Two straight rails guide the jaws of a pneumatic gripper, one on each side of its centre plane. Measure y from that plane, x from mid-length, z from the seat.

1. Seat: flat aluminium out to y 19, where a shoulder 2 mm high stands, left out within 12 mm of mid-length. A 39.2 mm round passage interrupts the seat in the middle.
2. Screws: M4 socket heads at x ±19 and ±38, y 14, tightened to 4 N m.
3. Jaw: grooves 5.04 mm high, centred at z 2.5, with floors at y 6.97 and root radii of 0.5 mm; flanks at y 10. The fit comes from the sizes alone.
4. Jaw feet run from x 0.7 to 42 on both sides.
5. A rod head 12 mm wide passes between the rails.
6. Cover: inside length 85.7 mm.
7. Worst load: 1.46 kN from each jaw, lifting the inner edge.

6,000 are needed a year. The rails go in endwise after the jaws.

The jaws run on this edge for the gripper's whole life, and its size is the fit. I use O1 tool steel, milled from flat bar, hardened, then ground on all four long faces.

The section is 12 × 5 mm. With the outer edge against the shoulder, the inner one stands at y 7, which leaves 0.03 mm to the groove floor; the thickness leaves 0.04 mm in the groove. A length of 85 mm carries the open jaw and stays inside the cover.

The load lifts the inner edge, so the rail pries about its outer one: 1.46 × 9.75 / 4.4 = 3.2 kN at the screws. An M4 at 4 N m clamps with about 5 kN, enough even if one screw takes a jaw's whole load.

The screw holes are plain 4.5 mm, because the shoulder does the locating. One-millimetre bevels at the ends lead the rail into the jaws' grooves, and the long edges are broken by 0.6 mm, which clears the grooves' 0.5 mm root radii. Breaks of 0.4 mm would be too little: the edges would touch the radii while the faces are still 0.005 mm apart, top and bottom, which would cut the play in height from 0.04 to 0.03 mm.

The part in build123d (millimetres):

```python
"""Guide rail. Here y = 0 is its inner edge, 7 mm from the gripper's centre plane."""

from build123d import *

RAIL_L, RAIL_W, RAIL_T, RAIL_EDGE, RAIL_NOSE = 85, 12, 5, 0.6, 1
RAIL_Y = 7
BOLT_X = (-38, -19, 19, 38)
BOLT_Y = 14
BOLT_CLEAR = 4.5

with BuildPart() as rail:
    # A flat bar with broken edges, and a nose at each end
    with BuildSketch(Plane.YZ) as section:
        Rectangle(RAIL_W, RAIL_T, align=Align.MIN)
        chamfer(section.vertices(), RAIL_EDGE)
    extrude(amount=RAIL_L / 2, both=True)
    for plane, across in ((Plane.XY, RAIL_W), (Plane.XZ, RAIL_T)):
        with BuildSketch(plane) as view:
            Rectangle(RAIL_L, across, align=(Align.CENTER, Align.MIN))
            chamfer(view.vertices(), RAIL_NOSE)
        extrude(amount=RAIL_W, both=True, mode=Mode.INTERSECT)
    with Locations(*[(x, BOLT_Y - RAIL_Y, RAIL_T) for x in BOLT_X]):
        Hole(BOLT_CLEAR / 2)

result = rail.part
```
